Two output leads leave a sensor's plastic case through its rear wall. This part must hold them there, so that a 30 N pull for a minute doesn't reach the solder joints inside.

Datum: centre of the hole, on the wall's inner face.
- Hole: 6.8 x 3.6 mm with round ends, through a 2.5 mm wall.
- Leads: two, 2.35 mm over PVC insulation, side by side along the hole at 3.2 mm centres, square to the wall.
- Inside, a coil lies 1.4 mm above the wall. It starts 1.25 mm from the datum, on the free long side, so the leads rise beside it. On one long side the case wall stands 2.1 mm from the datum; the other side is free for 5 mm.
- It goes in from inside, by hand, before the coil, and must not fall back.

Indoor use, -25 to +60 °C. 20,000 a year.

The pull has to pass from two smooth leads into a thin wall. I mould the grip directly onto the leads in TPU, which grips along their whole passage and is soft enough to be pulled through the hole.

Inside, a flange of 11 x 6.4 x 1.2 mm fits under the coil. It is set 1.2 mm off centre, away from the near case wall. It bears on about 40 mm² of wall, so 30 N gives 0.75 MPa.

The neck is 0.15 mm a side larger than the hole and sits tight. Beyond the wall a barb starts 0.35 mm a side over the hole and tapers at 11° over 2.5 mm, so it leads itself in and then holds. The mould parts in the plane of both leads, so the barb is no undercut. Only the flange's ends are, by 0.23 mm each, as it is set off centre, and soft TPU strips over that. The hold between TPU and insulation needs a pull test.

The part in CadQuery (millimetres):

```python
"""Lead grip. Strain relief, moulded onto both leads: a flange inside the wall, a barbed nose outside."""

import cadquery as cq

WALL = 2.5
PLAY = 0.2
LEAD_D = 2.35
LEAD_PITCH = 3.2
GRIP = (6.8, 3.6)
GRIP_L = 5
GRIP_FLANGE = (11, 6.4, 1.2)

length, width, height = GRIP_FLANGE
flange = (
    cq.Workplane("XY")
    .center(0, (width - GRIP[1]) / 2 - PLAY)
    .slot2D(length, width)
    .extrude(height)
)
neck = (
    cq.Workplane("XY")
    .slot2D(GRIP[0] + 1.5 * PLAY, GRIP[1] + 1.5 * PLAY)
    .extrude(-WALL)
)
nose = (
    cq.Workplane(cq.Plane(origin=(0, 0, -WALL), xDir=(1, 0, 0), normal=(0, 0, -1)))
    .slot2D(GRIP[0] + 3.5 * PLAY, GRIP[1] + 3.5 * PLAY)
    .extrude(GRIP_L - WALL, taper=11)
)
grip = (
    flange.union(neck)
    .union(nose)
    .faces(">Z")
    .workplane(origin=(0, 0, 0))
    .rarray(LEAD_PITCH, 1, 2, 1)
    .hole(LEAD_D)
)

result = grip
```
